A glass vessel, 107 mm outside, hangs in a deck with a heater round it that can reach 115 °C. This part guards hands at the sides and below, and leaves the liquid in view. Datum: vessel axis, deck underside at z 0, down negative, x toward the user; mm.
- Deck: M3 threads at y ±71.
- Heater: 110.6 across, flared to 114.6 at the top, z −0.5 to −114, open for 50 in front. At the rear a cut-out, from z −80 to −94, reaches 61.5 from the axis.
- The heater's lug, 34 wide, and its leads leave at the rear, just under the deck.
- The vessel's round bottom passes through below.
- A deck flange stands at x −71. Neighbouring stations limit the width to ±78.
- Mains insulation is near, so it must not feed a flame.
- 1,400 a year.

Seeing the liquid and standing next to 115 °C point to clear, flame-retardant polycarbonate, moulded as a cup with 2.5 mm walls.

It is 133 across at the top and narrows by 1° a side for release, which keeps about 6.7 of air to the heater's sleeve and just under 1 to the cut-out. At 127 high it ends 13 below the heater. The floor has a 112 hole for the vessel, too narrow round the glass for a finger.

In front the 2.5 wall runs on without a window. The heater's opening is only 50 wide, so through a window 53 wide a finger could reach the heater's edges at up to 115 °C; being clear, the wall still shows the liquid. A notch 37 wide and 20 deep at the rear passes lug and leads. Two lugs with 3.4 holes take the screws; at y ±75.5 they stay clear of the neighbours. The notch runs out at the top edge, so the mould needs no loose piece behind it.

The part in build123d (millimetres):

```python
"""Jacket. Here z = 0 is its underside; the deck's underside, the brief's datum, lies at z = 127."""

import math
from functools import cache
from build123d import *

DECK_Z = 245
CLEAR = {2.5: 2.9, 3: 3.4, 4: 4.5, 5: 5.5, 6: 6.6}
DECK_RIM = 9
JACKET_D, JACKET_LOW, JACKET_WALL, JACKET_LUG, JACKET_HOLE = 133, 109, 2.5, 71, 112
JACKET_H = DECK_Z - DECK_RIM - JACKET_LOW
HEATER_LUG = (12, 34, 1.5)
LOW = (Align.CENTER, Align.CENTER, Align.MIN)
UP = (0, 0, 1)
DOWN = (0, 0, -1)


def tan(degrees):
    return math.tan(math.radians(degrees))


def facing(way, *points):
    """Places at these points whose z points that way."""
    return [Location(Plane(point, z_dir=way)) for point in points]


def level(z, points, way=UP):
    return facing(way, *[(x, y, z) for x, y in points])


def outline(corners):
    """A flat outline through corners (x, y, radius)."""
    points, ends = [Vector(x, y) for x, y, _ in corners], []
    with BuildSketch() as flat:
        with BuildLine():
            for before, corner, after, (*_, radius) in zip(points[-1:] + points, points, points[1:] + points[:1], corners):
                back, on = (before - corner).normalized(), (after - corner).normalized()
                length = radius / tan(back.get_angle(on) / 2)
                ends.append((corner + back * length, corner + on * length))
                if radius:
                    TangentArc(*ends[-1], tangent=-back)
            for (_, start), (end, _) in zip(ends, ends[1:] + ends[:1]):
                Line(start, end)
        make_face()
    return flat.sketch


def slab(flat, z0, z1, mode=Mode.ADD, taper=0):
    """Extrudes an outline from z0 to z1; with a taper it narrows toward z1."""
    face = (Pos(0, 0, z0) * flat).faces()[0]
    face = face if face.normal_at().Z * (z1 - z0) > 0 else -face
    extrude(face, amount=abs(z1 - z0), taper=taper, mode=mode)


def disc(d, z0, z1, at=((0, 0),), mode=Mode.ADD, taper=0):
    """Round bosses from z0 to z1; with a taper they narrow toward z1."""
    with Locations(*level(z0, at, UP if z1 > z0 else DOWN)):
        if taper:
            Cone(d / 2, d / 2 - abs(z1 - z0) * tan(taper), abs(z1 - z0), align=LOW, mode=mode)
        else:
            Cylinder(d / 2, abs(z1 - z0), align=LOW, mode=mode)


def turned(points):
    """A solid of revolution about z through points (diameter, z)."""
    with BuildPart() as part:
        with BuildSketch(Plane.XZ):
            Polygon(*[(d / 2, z) for d, z in points], align=None)
        revolve(axis=Axis.Z)
    return part.part


def holes(places, d, depth, lead=0):
    """Holes that go in against each place's z, with a 45 degree lead-in or countersink."""
    mouth = [(d + 2 * lead, 0.5), (d + 2 * lead, 0), (d, -lead)] if lead else [(d, 0.5)]
    cutter = turned([(0, -depth), (0, 0.5), *mouth, (d, -depth)])
    with Locations(*places):
        add(cutter, mode=Mode.SUBTRACT)


def pad(length, width, radius, at=(0, 0)):
    with BuildSketch() as flat:
        with Locations(at):
            RectangleRounded(length, width, radius)
    return flat.sketch


JACKET_SCREWS = [(0, -JACKET_LUG), (0, JACKET_LUG)]
JACKET_DRAFT = 1


@cache
def jacket_skin():
    with BuildPart() as skin:
        disc(JACKET_D, JACKET_H, 0, taper=JACKET_DRAFT)
        fillet(skin.faces().sort_by(Axis.Z)[0].edges(), 2)
        slab(pad(10, 2 * JACKET_LUG + 9, 4.5), JACKET_H, JACKET_H - JACKET_WALL)
    return skin.part


with BuildPart() as jacket:
    add(jacket_skin())
    disc(JACKET_D - 2 * JACKET_WALL, JACKET_H, JACKET_WALL, mode=Mode.SUBTRACT, taper=JACKET_DRAFT)
    holes(level(JACKET_WALL, [(0, 0)]), JACKET_HOLE, JACKET_WALL)
    width, sill = HEATER_LUG[1] + 3, JACKET_H - 20  # a notch for the heater's lug and leads; the front stays closed to fingers
    top = width / 2 + (JACKET_H - sill) * tan(1)
    notch = outline([(-width / 2, sill, 3), (width / 2, sill, 3), (top, JACKET_H + 1, 0), (-top, JACKET_H + 1, 0)])
    extrude(Plane.YZ * notch, amount=JACKET_D, dir=(-1, 0, 0), mode=Mode.SUBTRACT)
    holes(level(JACKET_H, JACKET_SCREWS), CLEAR[3], JACKET_WALL + 1)

result = jacket.part
```
